- Top plate of a robot's frame: carries the turning neck and both shoulder drives.
- Datum: neck axis; heights from the floor; front at −y.
- Rests on four 20 mm posts, M5, at (±70, ±50), tops at 748.
- Neck housing: 44 mm pilot on the axis, three M5 threads on a 33 mm radius at 30°, 150° and 270°.
- Belt motor: 22 mm pilot, M3 on 31 square, centred at y 72.5; needs 5 mm of travel to tension.
- Shoulder axes run through (±146, 0, 793), rising outward by 16°. Each drive clamps a wall whose outer face lies 29 mm inward of that point: 24 mm pilot, three M3 evenly on a 33 mm circle, one of them straight above the pilot.
- Shell screws 726 high: 4.2 mm tapping screws at x ±47, y −124; M4, through upright slots in the rear shell, at x ±64, y 124; the shells grow 1.5 mm in height.
- Cable bundles rise at (±70, 79), in grommets for 26 mm holes.
- Loads: 50 N backward at 1,200; 40 N outward, 314 mm down an arm.
- 1,000 a year.

One folded sheet can hold neck, motor and both shoulders in line, where bolted brackets would add their errors.

The arm's pull sets the thickness. Just below the clamped drive it bends the shoulder wall with 40 × 293 = 11.7 N·m. The wall is 76 mm wide there, so 4 mm gives 11,700 / 203 = 58 MPa, about a third of what 5052-H32 stands. This alloy also takes the 5 mm inside bends, at which 6061-T6 would be likely to crack.

The walls bend up by 106° and so stand square to the shoulder axes. Four tabs bend down to the shells; the front pair has upright slots with 3 mm of play, so the shell can grow, and the rear pair holds clinch nuts.

The pilot holes are 0.4 mm over size, as cut. The motor's pilot hole and its four screw holes are stretched by 5 mm for tensioning the belt. Two 26 mm holes pass the cables.

CAD program (CadQuery, mm):

```python
"""Neck deck, drawn about the neck's axis with its underside at z = 0, which is 748 above the floor."""

import math
import cadquery as cq

CLEAR = {2.9: 3.2, 3: 3.4, 3.5: 3.9, 4: 4.5, 4.2: 4.5, 5: 5.5, 6: 6.6, 8: 8.4}
CLINCH_HOLE = {3: 4.2, 4: 5.4}
CUT_PLAY = 0.4  # of a pilot or pivot in a laser-cut hole
HIGH_TAB_Y, HIGH_TAB_Z, HIGH_TABS = 124, 726, {"front": 47, "rear": 64}
SHELL_FLOAT = 3  # upright play in the front tabs' slots, as the shells are held in height further down and shrink and grow from there
POST_X = 70
POST_Y = 50
POSTS = [(x, y) for y in (-POST_Y, POST_Y) for x in (-POST_X, POST_X)]
NECK_DECK_Z = 748
NECK_DECK = 4
NECK_BEND = 5
NECK_DECK_TOP = NECK_DECK_Z + NECK_DECK
SHOULDER_X = 146
SHOULDER_Z = 793
SHOULDER_LEAN = 16
SLEEVE_PCD = 33
SHOULDER_WALL = -29
STAY_R = 33
STEPPER_Y = 72.5
STEPPER_SLIDE = 5
NEMA_PITCH, NEMA_PILOT = 31, 22  # NEMA 17
RISERS = [(-POST_X, 79), (POST_X, 79)]
WAY_D = 26


def sin(degrees):
    return math.sin(math.radians(degrees))


def cos(degrees):
    return math.cos(math.radians(degrees))


def polar(r, angles, centre=(0, 0)):
    return [(centre[0] + r * cos(a), centre[1] + r * sin(a)) for a in angles]


TAB_W = 24
SLEEVE_PILOT, PAN_PILOT = 24, 44
PAN_FEET = polar(STAY_R, (30, 150, 270))

t, r, wing = NECK_DECK, NECK_BEND, 38
root = HIGH_TAB_Y - t - r
edge = root - t
centre_x = SHOULDER_X + SHOULDER_WALL * cos(SHOULDER_LEAN)
centre_z = SHOULDER_Z + SHOULDER_WALL * sin(SHOULDER_LEAN)
fold = centre_x + ((centre_z - NECK_DECK_TOP - r) * sin(SHOULDER_LEAN) - t - r) / cos(SHOULDER_LEAN)
tab_z = HIGH_TAB_Z - NECK_DECK_Z


def shell_tab(x):
    """A tab for a body shell, bent down from the rear edge of the deck, with its screw at tab_z."""
    end = tab_z - 9
    return (
        cq.Workplane("YZ", origin=(x, 0, 0))
        .moveTo(edge, 0)
        .lineTo(edge, t)
        .lineTo(root, t)
        .threePointArc(polar(t + r, [45], (root, -r))[0], (HIGH_TAB_Y, -r))
        .lineTo(HIGH_TAB_Y, end)
        .lineTo(HIGH_TAB_Y - t, end)
        .lineTo(HIGH_TAB_Y - t, -r)
        .threePointArc(polar(r, [45], (root, -r))[0], (root, 0))
        .close()
        .extrude(TAB_W / 2, both=True)
        .edges("|Y and <Z")
        .fillet(5)
    )


# Deck
deck = (
    cq.Workplane("XY")
    .polyline([
        (72, -edge), (fold - t, -62), (fold - t, 66), (88, edge),
        (-88, edge), (t - fold, 66), (t - fold, -62), (-72, -edge),
    ])
    .close()
    .extrude(t)
    .edges("|Z and <Y").fillet(6)
    .edges("|Z and >Y").fillet(4)
    .edges("|Z and (<X or >X)").fillet(10)
)
deck = (
    deck
    .pushPoints(POSTS + PAN_FEET).circle(CLEAR[5] / 2).cutBlind(t)
    .pushPoints([(0, 0)]).circle((PAN_PILOT + CUT_PLAY) / 2).cutBlind(t)
    .pushPoints(RISERS).circle(WAY_D / 2).cutBlind(t)
    .pushPoints([(0, STEPPER_Y)])
    .slot2D(NEMA_PILOT + CUT_PLAY + STEPPER_SLIDE, NEMA_PILOT + CUT_PLAY, 90)
    .cutBlind(t)
    .center(0, STEPPER_Y)
    .rarray(NEMA_PITCH, NEMA_PITCH, 2, 2)
    .slot2D(CLEAR[3] + STEPPER_SLIDE, CLEAR[3], 90)
    .cutBlind(t)
)

# Shoulder wall, bent up from the side of the deck
bend_angles = ((SHOULDER_LEAN - 90) / 2, SHOULDER_LEAN)
outer = polar(t + r, bend_angles, (fold, t + r))
inner = polar(r, bend_angles, (fold, t + r))
bend = (
    cq.Workplane("XZ")
    .moveTo(fold - t, 0)
    .lineTo(fold, 0)
    .threePointArc(*outer)
    .lineTo(*inner[1])
    .threePointArc(inner[0], (fold, t))
    .lineTo(fold - t, t)
    .close()
    .extrude(wing, both=True)
)
wall = cq.Plane(
    origin=(inner[1][0], 0, inner[1][1]),
    xDir=(0, 1, 0),
    normal=(cos(SHOULDER_LEAN), 0, sin(SHOULDER_LEAN)),
)
sleeve = wall.toLocalCoords(cq.Vector(SHOULDER_X, 0, SHOULDER_Z - NECK_DECK_Z)).y
wall_face = (
    cq.Sketch()
    .polygon([
        (-wing, 0), (wing, 0), (wing, 18), (20, sleeve + 24),
        (-20, sleeve + 24), (-wing, 18), (-wing, 0),
    ])
    .vertices("not(<Y or >Y)").fillet(6)
    .reset()
    .vertices(">Y").fillet(12)
    .reset()
    .push([(0, sleeve)]).circle((SLEEVE_PILOT + CUT_PLAY) / 2, mode="s")
    .reset()
    .push(polar(SLEEVE_PCD / 2, (90, 210, 330), (0, sleeve))).circle(CLEAR[3] / 2, mode="s")
    .reset()
)
shoulder = bend.union(cq.Workplane(wall).placeSketch(wall_face).extrude(t))

# Tabs for the body shells: slots with play in front, clinch nuts behind
front = (
    shell_tab(HIGH_TABS["front"])
    .cut(
        cq.Workplane("XZ", origin=(HIGH_TABS["front"], HIGH_TAB_Y, tab_z))
        .slot2D(CLEAR[4.2] + SHELL_FLOAT, CLEAR[4.2] + 0.3, 90)
        .extrude(t)
    )
    .mirror("XZ")
)
rear = shell_tab(HIGH_TABS["rear"]).cut(
    cq.Workplane("XZ", origin=(HIGH_TABS["rear"], HIGH_TAB_Y, tab_z))
    .circle(CLINCH_HOLE[4] / 2)
    .extrude(t)
)

# The shoulder walls' roots stand out from the sides of the deck
for piece in (shoulder, front, rear):
    deck = deck.union(piece).union(piece.mirror("YZ"))

result = deck
```
